- Recesses a mains breaker in an instrument's side, so that its lever cannot be knocked.
- Datum: centre of the opening, on the side panel's inner face. The panel is 1.2 mm thick, its opening 51 mm wide and 95 high.
- M4 studs stand on the inner face 59 mm above and below datum, with 5.5 mm flanges at their roots.
- Breaker: front nose 36 x 45 mm, M3 threads 33 mm above and below its centre. The lever swings up to 18 mm in front of its mounting face. Body and terminals reach 55 mm behind that face.
- The next unit inside is 114 mm from datum.
- Finger loads only. It must be earthed.
- Indoors, splashes. 100 a year.

The recess must be deeper than the lever's 18 mm and still leave room for wiring. I set the breaker's mounting face 26 mm inside the panel. The lever then stays 9 mm below the outer surface, and 33 mm remain behind the terminals for leads.

The pocket is a small box folded from 1.2 mm DC01 sheet and powder coated. Steel lets an earth stud be welded to its wall. The inside measures 51 x 95 mm, so its walls line up with the opening and leave no ledge.

The four corners are welded tight before coating, or splashes would get through them to the mains wiring. The top and bottom walls are 53.4 mm wide and lap the side walls, which are 94.6 mm long, so each weld has only a 0.2 mm seam to close, and a 2 mm hole where the bends meet at the floor. Walls no wider than the flat of the floor, 48.6 and 92.6 mm, would leave a slit 1.7 mm wide over the whole depth. Two more ways in remain: the joint between mouth and panel, where the top and bottom walls curve away into their ears beside slits 0.2 mm wide and 3 mm high, and the 0.3 mm gap round the breaker's nose. Both must be closed with a bead of silicone sealant when the pocket and breaker are fitted.

The floor has a 36.6 x 45.6 mm window, 0.3 mm clear all round the nose, and two 3.4 mm holes for the breaker's screws. Above and below, 18 mm ears lie flat on the panel. Their holes are 6.5 mm, not a close fit on M4, because they must pass over the studs' flanges.

CAD program (build123d, mm):

```python
"""Switch pocket. Its floor lies at z = 0 and its mouth toward -z; x is its width."""

from build123d import *

SHEET = 1.2
POCKET_W = 51
POCKET_H = 95
POCKET_DEPTH = 26
POCKET_EAR = 18
POCKET_STUDS = 59
M3_FREE = 3.4
STUD_FREE = 6.5
BREAKER_NOSE = (36, 45)
BREAKER_SCREWS = 33


def level(z):
    return Plane.XY.offset(z)


def across(x):
    return Plane.YZ.offset(x)


def facing(y):
    return Plane.XZ.offset(-y)


def section(plane, points, t):
    """The section of a folded sheet: one face runs through the points, the metal lies to its right, the inside radius is t."""
    face = [Vector(p) for p in points]
    ways = [(b - a).normalized() for a, b in zip(face, face[1:])]
    rights = [Vector(w.Y, -w.X) for w in ways]
    back = [p + (m + n) * (t / (1 + m.dot(n))) for p, m, n in zip(face, rights[:1] + rights, rights + rights[-1:])]
    radii = [2 * t if a.cross(b).Z < 0 else t for a, b in zip(ways, ways[1:])]
    with BuildSketch(plane) as sketch:
        with BuildLine():
            FilletPolyline(*face, radius=radii)
            FilletPolyline(*back, radius=[3 * t - r for r in radii])
            Line(face[0], back[0])
            Line(face[-1], back[-1])
        make_face()
    return sketch.sketch


def fold(plane, points, t, length):
    """A folded strip, centred on the plane."""
    extrude(section(plane, points, t), amount=length / 2, both=True)


def rounds(plane, points, d):
    with BuildSketch(plane) as sketch:
        with Locations(*points):
            Circle(d / 2)
    return sketch.sketch


def pierce(plane, points, d):
    """Holes through the sheet that has one face on the plane."""
    extrude(rounds(plane, points, d), amount=3.1, both=True, mode=Mode.SUBTRACT)


def block(xs, ys, zs, mode=Mode.ADD):
    with Locations((sum(xs) / 2, sum(ys) / 2, sum(zs) / 2)):
        Box(*(abs(b - a) for a, b in (xs, ys, zs)), mode=mode)


x, y, t = POCKET_W / 2 + SHEET, POCKET_H / 2 + SHEET, SHEET
with BuildPart() as pocket:
    fold(across(0), [(-y - POCKET_EAR, t - POCKET_DEPTH), (-y, t - POCKET_DEPTH), (-y, 0), (y, 0), (y, t - POCKET_DEPTH), (y + POCKET_EAR, t - POCKET_DEPTH)], t, 2 * x - 4 * t)
    fold(facing(0), [(-x, -POCKET_DEPTH), (-x, 0), (x, 0), (x, -POCKET_DEPTH)], t, 2 * y - 4 * t)
    # The end walls lap the side walls, and the four corners are welded tight; the welds are not drawn
    for s in (-1, 1):
        block((-x, x), (s * y, s * (y - t)), (2.5 * t - POCKET_DEPTH, -2.5 * t))
        block((s * x, s * (x - t)), (-y + t + 0.2, y - t - 0.2), (-POCKET_DEPTH, -2.5 * t))
        for r in (-1, 1):  # beside its ear, an end wall runs on to the panel
            block((r * x, r * (x - 2 * t + 0.2)), (s * y, s * (y - t)), (-POCKET_DEPTH, 2.5 * t - POCKET_DEPTH))
    block((-BREAKER_NOSE[0] / 2 - 0.3, BREAKER_NOSE[0] / 2 + 0.3), (-BREAKER_NOSE[1] / 2 - 0.3, BREAKER_NOSE[1] / 2 + 0.3), (-t, 0), Mode.SUBTRACT)
    pierce(level(0), [(0, -BREAKER_SCREWS), (0, BREAKER_SCREWS)], M3_FREE)
    pierce(level(-POCKET_DEPTH), [(0, -POCKET_STUDS), (0, POCKET_STUDS)], STUD_FREE)

result = pocket.part
```
